- Lower lid of the gearbox that turns a robot vacuum's right side brush; the whole drive stands on the chassis by it.
- Datum: brush axis; x to the right, y rearward, z down from the joint with the gear case.
- Chassis posts, tops at z 2, 1.7 mm pilots, screwed from above: (16.5, 9), (-19.5, -28.5), (-37.5, 17.5).
- Case rim at the joint: 1.5 mm wall, taut round inside radii of 13.35 at the axis, 13.35 at (-9.4, -12.5), 10.95 at (-24.1, -7.4), 11.35 at (-23.7, 5.6). Bosses, 1.7 mm pilots, at (-13, 15.6), (-22.6, -20), (15.3, -3).
- 2 mm gear pins at the second and third of those points, up to 4 mm past the joint; gears end at z -0.8.
- Axle 5 mm in a bush 8 x 5 mm from z 0; it leaves through a 12.8 mm chassis hole. Brush hub from z 7.7, with a 1.5 mm felt seal above it.
- Motor 32 mm across and 20 mm high, on top of the case at (-23.7, 5.6).
- 0.11 N m when hair stalls the brush.
- 60,000 a year, plus mirrored ones.

Closing the gears and carrying the drive are done by one moulded ABS plate, 2 mm thick, so no separate bracket adds its error to the brush's position.

Three ears run from the plate to the chassis posts. Each starts at the nearest shaft, where the plate is backed by the case, and ends clear of the case's wall, so a screwdriver reaches the screw from above. At (-37.5, 17.5) the motor comes within 2.2 mm of the screw's axis, so the driver's blade may be 4 mm across at most.

The bush sits in a boss 11.4 mm across that goes down into the chassis hole with 0.7 mm all round. The boss ends at z 6, which leaves the felt its 1.5 mm and 0.2 mm above the hub. The bush is pressed in from the joint's side against a small shoulder.

Gear pins pass through 2.1 mm holes and locate the lid. Small bosses round them give the gears 0.15 mm of play. A lip 0.7 mm deep laps the case's wall inside, since grease would otherwise run down onto the floor.

CAD program (CadQuery, mm):

```python
"""Brush lid. Here z runs down from the motor's face, so the joint with the gear case is at z 14."""

import math
import cadquery as cq

DRAFT = 1
LEAN = math.tan(math.radians(DRAFT))
LEAD_IN, LAND = 0.4, 2.8
SMALL_BOSS = 4.8
SMALL_CLEAR = 2.4
PIN = 2


def polar(radius, angle, start=(0, 0)):
    return start[0] + radius * math.cos(math.radians(angle)), start[1] + radius * math.sin(math.radians(angle))


STAGES = ((0.6, 12, 40), (0.6, 12, 40), (0.5, 14, 38), (0.5, 14, 28))  # module, pinion, wheel; from the axle back
CASE_TOP = 14
LID_TOP = 16
CASE_WALL = 1.8  # at the case's floor; draft leaves 1.5 at the joint
END_PLAY = 0.15
GEAR_TOP = 13.2
THRUST_BOSS = 3.4
BUSH_BORE = 5
BUSH_TIGHT = 7.91
BUSH_L = 5
BUSH_BOSS = 11.4


def train(bearings):
    """Centre of each shaft, from the axle back to the motor."""
    shafts = [(0, 0)]
    for (module, pinion, wheel), bearing in zip(STAGES, bearings):
        shafts.append(polar(module * (pinion + wheel) / 2, bearing, shafts[-1]))
    return shafts


BRUSH_TRAIN = train((233, 161, 88))
BRUSH_ROOMS = (13.2, 13.2, 10.8, 11.2)  # inside radii at the case's floor; the joint's are 0.15 larger, which clears the lip
BRUSH_CASE_SCREWS = ((-13, 15.6), (-22.6, -20), (15.3, -3))
BRUSH_AT = (83, 83)
BRUSH_EARS = ((99.5, 74), (63.5, 111.5), (45.5, 65.5))


def level(z):
    return cq.Workplane("XY", origin=(0, 0, z))


def belt(*circles):
    """The outline drawn taut round circles (centre, radius), at the joint."""
    reach = lambda c, a: c[0][0] * math.cos(math.radians(a)) + c[0][1] * math.sin(math.radians(a)) + c[1]
    outer = [max(circles, key=lambda c: reach(c, a + 0.3)) for a in range(360)]
    ring = [c for c, before in zip(outer, outer[-1:] + outer) if c != before]
    normals = []
    for (a, ra), (b, rb) in zip(ring, ring[1:] + ring[:1]):
        normals.append(math.degrees(math.atan2(b[1] - a[1], b[0] - a[0]) - math.acos((ra - rb) / math.dist(a, b))))
    outline = level(CASE_TOP).moveTo(*polar(ring[0][1], normals[-1], ring[0][0]))
    for k, (at, r) in enumerate(ring):
        start, (following, rf) = normals[k - 1], ring[(k + 1) % len(ring)]
        sweep = (normals[k] - start) % 360
        outline = outline.threePointArc(polar(r, start + sweep / 2, at), polar(r, start + sweep, at))
        outline = outline.lineTo(*polar(rf, normals[k], following))
    return outline.close()


def spun(*profile):
    """A profile of (radius, z) turned about the z axis."""
    return cq.Workplane("XZ").polyline(profile).close().revolve(360, (0, 0, 0), (0, 1, 0))


def gear_room(grow=0):
    return belt(*((at, r + grow) for at, r in zip(BRUSH_TRAIN, BRUSH_ROOMS)))


ears = [(x - BRUSH_AT[0], BRUSH_AT[1] - y) for x, y in BRUSH_EARS]
nearest = lambda ear: min(BRUSH_TRAIN, key=lambda at: math.dist(at, ear))

# Plate
plate = LID_TOP - CASE_TOP
lid = gear_room(CASE_WALL).extrude(plate)
lid = lid.union(level(CASE_TOP).pushPoints(BRUSH_CASE_SCREWS).circle(SMALL_BOSS / 2).extrude(plate))
for ear in ears:
    lid = lid.union(belt((ear, 3), (nearest(ear), 5)).extrude(plate))

# The lip laps the case to keep the grease in
lip = (
    gear_room().extrude(-0.7)
    .cut(gear_room(-1.1).extrude(-0.7))
    .cut(level(CASE_TOP).pushPoints(BRUSH_CASE_SCREWS).circle((SMALL_BOSS + 1.5) / 2).extrude(-0.7))
)
lid = lid.union(lip)

# Bush boss; its seat is straight for a short land at the floor, and open from there to the mouth
bush_floor = CASE_TOP + BUSH_L
land = bush_floor - LAND
flare = max((land - CASE_TOP) * LEAN, LEAD_IN / 2)
lid = lid.union(level(LID_TOP).circle(BUSH_BOSS / 2).extrude(bush_floor + 1 - LID_TOP, taper=DRAFT))
lid = lid.cut(
    spun(
        (0, CASE_TOP),
        (BUSH_TIGHT / 2 + flare, CASE_TOP),
        (BUSH_TIGHT / 2, land),
        (BUSH_TIGHT / 2, bush_floor),
        ((BUSH_BORE + 0.6) / 2, bush_floor),
        ((BUSH_BORE + 0.6) / 2, bush_floor + 1),
        (0, bush_floor + 1),
    )
)

# Thrust bosses and pin holes, with a lead-in
pins, thrust = BRUSH_TRAIN[1:-1], GEAR_TOP + END_PLAY
r, lead = (PIN + 0.1) / 2, 0.3
boss = level(thrust).circle(THRUST_BOSS / 2).extrude(CASE_TOP - thrust, taper=-DRAFT)
pin_hole = spun((0, thrust), (r + lead, thrust), (r, thrust + lead), (r, LID_TOP), (0, LID_TOP))
for x, y in pins:
    lid = lid.union(boss.translate((x, y, 0))).cut(pin_hole.translate((x, y, 0)))

# Screw holes
lid = lid.cut(level(CASE_TOP).pushPoints([*BRUSH_CASE_SCREWS, *ears]).circle(SMALL_CLEAR / 2).extrude(plate))

result = lid
```
